- This piece is what a robot tool changer grips: six balls wedge under it and pull the tool half up against a steel flange at z = 0.
- It sits in a 70 H7 aluminium recess with its floor at z = −5.3. Two 5 mm dowels stand 3.5 mm out of that floor (radius 31; 150°, 345°). Six M4 screws come up from below (radius 31; 15°, then every 60°) and end at z = −0.6.
- A boss of 42.9 mm enters it, up to 1° askew.
- Balls: 8 mm, every 60° from 0°, centres at z = −5.45. They move from 17.2 to 19.55 mm off the axis.
- Lifting: 245 N across 3 mm, with 170 N outward from each ball.
- Locked: 2,300 N, with 470 N outward from each ball.
- Two pins, 4.49 mm at z = 0 and tapering 1:6 downward (radius 31; 90°, 285°), push sideways with 3,700 N each and may have 0.01 mm of play.
- Greased, in oil mist; 600 a year.

Ball contacts and ground fits call for hardened steel. I choose 420 stainless at 55 HRC: turned, milled and tapped soft, vacuum hardened, then ground on faces, fits and pin seats.

The ring is 5.3 mm thick with a 43 mm bore, which leaves the boss 0.1 mm of play, enough for about 1° of tilt.

Each ball gets a trough 8.2 mm across with two slopes. A single 45° slope would lift less than the balls' 2.4 mm of travel, so a 23° facet picks the tool up first. With 4° of friction it gives 6 × 170 × tan 19° = 350 N against 245 N. The 45° slope then clamps with 6 × 470 × tan 41° = 2,450 N. A blend joins the two.

The pin seats taper from 4.5 to 4.2 mm over 1.8 mm. The M4 threads go right through. The dowel sockets are blind, and one has a sight hole to the face.

The part in CadQuery (millimetres):

```python
"""Locking ring."""

import math
import cadquery as cq

EDGE, LEAD_IN, PILOT_LEAD = 0.2, 0.3, 0.6
SEAT_D = 70  # H7 recess for flange, ring and cover
PILOT_D = SEAT_D - 0.04
HOLE_R = 31  # circle of pins, dowels and screws
BALL_D, BALL_Z, BALL_ANGLES = 8, -5.4, range(0, 360, 60)
BALL_HOLE_D = 8.1
PIN_ANGLES = (90, 285)  # not opposite, so that the tool goes on one way only
PIN_D = 4.5
PIN_TAPER = 6
PIN_HOLE_D = 4.2  # the ring's hole under its taper seat
PIN_SEAT_H = (PIN_D - PIN_HOLE_D) * PIN_TAPER
DOWEL_D = 5
DOWEL_L = 12
DOWEL_PLAY = 0.01
DOWEL_DEPTH = 8.5
DOWEL_SOCKET = DOWEL_L - DOWEL_DEPTH + 0.3  # ground into the backs of flange and ring
TOOL_DOWEL_ANGLES = (150, 345)
SIGHT_D = 4
CAM_Z = -3.3
CAM_FACE_D = 27.8
ENTRY_H, ENTRY_ANGLE, CONE_ANGLE = 3.5, 25, 12
RIDGE_H, RIDGE_ANGLE = 1.55, 20  # if the air fails, the balls lie 0.25 deep behind the ridge and hold the cam
CREST_R, CREST_Z = CAM_FACE_D / 2 + ENTRY_H * math.tan(math.radians(ENTRY_ANGLE)), CAM_Z + ENTRY_H
WAIST_R, WAIST_Z = CREST_R - RIDGE_H * math.tan(math.radians(RIDGE_ANGLE)), CREST_Z + RIDGE_H
LOCK_STROKE = 9.5
RING_T, RING_BORE, RING_MOUTH = 5.3, 43, 0.5
RING_SCREW_ANGLES, RING_SCREW_M = range(15, 360, 60), 4
BALL_SEAT_D, BALL_SEAT_ANGLE = 8.2, 45
PICK_UP_ANGLE = 23  # a facet at each seat's upper end lets the balls lift 25 kg across a gap of 3 mm
KNEE_FROM_BALL, KNEE_BLEND = 0.35, 1  # where the facet meets the clamping slope


def ball_on_cone(stroke):
    """How far from Z a ball's centre lies while the locking cone bears on it."""
    angle = math.radians(CONE_ANGLE)
    return WAIST_R + (SEAT_Z + stroke - WAIST_Z) * math.tan(angle) + BALL_D / 2 / math.cos(angle)


def toward(angle, length):
    """A step in a section through Z, at this angle above the radius."""
    return cq.Vector(length * math.cos(math.radians(angle)), 0, length * math.sin(math.radians(angle)))


SEAT_Z = BALL_Z - (BALL_HOLE_D - BALL_D) / 2  # a loaded ball lies on the floor of its hole
BALL_LOCKED = ball_on_cone(LOCK_STROKE)
KNEE = cq.Vector(BALL_LOCKED, 0, SEAT_Z) + toward(BALL_SEAT_ANGLE, BALL_D / 2) + toward(BALL_SEAT_ANGLE + 90, KNEE_FROM_BALL)
KNEE_TURN = (BALL_SEAT_ANGLE - PICK_UP_ANGLE) / 2
TROUGH_CORNER = KNEE - toward(PICK_UP_ANGLE + KNEE_TURN, BALL_SEAT_D / 2 / math.cos(math.radians(KNEE_TURN)))  # on a seat's axis
TROUGH_BEND = BALL_SEAT_D / 2 + KNEE_BLEND

TOP = cq.Workplane("XY")
UNDERSIDE = cq.Workplane(cq.Plane(origin=(0, 0, -RING_T), xDir=(1, 0, 0), normal=(0, 0, -1)))


def polar(radius, angle):
    return radius * math.cos(math.radians(angle)), radius * math.sin(math.radians(angle))


def from_above(radius, angles):
    """Places on the top for holes that go down."""
    return [polar(radius, angle) for angle in angles]


def from_below(radius, angles):
    """Places on the underside, where angles run the other way, for holes that go up."""
    return [polar(radius, -angle) for angle in angles]


def ball_seat():
    """A trough of two blended slopes: pushed outward, the ball picks the ring up on one and clamps it on the other."""
    start, end = TROUGH_CORNER + toward(BALL_SEAT_ANGLE - 90, BALL_D), TROUGH_CORNER + toward(PICK_UP_ANGLE + 90, BALL_D)
    tangent = TROUGH_BEND * math.tan(math.radians(KNEE_TURN))
    bend_start = TROUGH_CORNER + toward(BALL_SEAT_ANGLE - 90, tangent)
    bend_end = TROUGH_CORNER + toward(PICK_UP_ANGLE + 90, tangent)
    path = (
        cq.Workplane("XZ")
        .moveTo(start.x, start.z)
        .lineTo(bend_start.x, bend_start.z)
        .tangentArcPoint((bend_end.x, bend_end.z), relative=False)
        .lineTo(end.x, end.z)
        .wire()
    )
    return (
        cq.Workplane(cq.Plane(origin=start, xDir=toward(BALL_SEAT_ANGLE, -1), normal=TROUGH_CORNER - start))
        .circle(BALL_SEAT_D / 2)
        .sweep(path)
    )


def pin_seat():
    """A pin's taper seat in the ring, down from z = 0."""
    return cq.Solid.makeCone(PIN_D / 2, PIN_HOLE_D / 2, PIN_SEAT_H, cq.Vector(0, 0, 0), cq.Vector(0, 0, -1))


rim, bore = PILOT_D / 2, RING_BORE / 2
ring = (
    cq.Workplane("XZ")
    .polyline([
        (bore + RING_MOUTH, 0), (rim - LEAD_IN, 0), (rim, -LEAD_IN), (rim, PILOT_LEAD - RING_T),
        (rim - PILOT_LEAD, -RING_T), (bore, -RING_T), (bore, -RING_MOUTH)])
    .close()
    .revolve(360, (0, 0, 0), (0, 1, 0))
)

seat = ball_seat()
for angle in BALL_ANGLES:
    ring = ring.cut(seat.rotate((0, 0, 0), (0, 0, 1), angle))

taper = pin_seat()
ring = (
    ring
    .copyWorkplane(UNDERSIDE)
    .pushPoints(from_below(HOLE_R, RING_SCREW_ANGLES))
    .cskHole(RING_SCREW_M, RING_SCREW_M + 2 * EDGE, 90)
    .copyWorkplane(TOP)
    .pushPoints(from_above(HOLE_R, PIN_ANGLES))
    .cutEach(lambda loc: taper.moved(loc), True)
    .copyWorkplane(TOP)
    .pushPoints(from_above(HOLE_R, PIN_ANGLES))
    .cskHole(PIN_HOLE_D, PIN_D + 2 * EDGE, 90)
    .copyWorkplane(UNDERSIDE)
    .pushPoints(from_below(HOLE_R, TOOL_DOWEL_ANGLES))
    .cskHole(DOWEL_D + DOWEL_PLAY, DOWEL_D + 2 * LEAD_IN, 90, DOWEL_SOCKET)
    .copyWorkplane(TOP)
    .pushPoints(from_above(HOLE_R, TOOL_DOWEL_ANGLES[:1]))
    .cskHole(SIGHT_D, SIGHT_D + 2 * LEAD_IN, 90)
)

result = ring
```
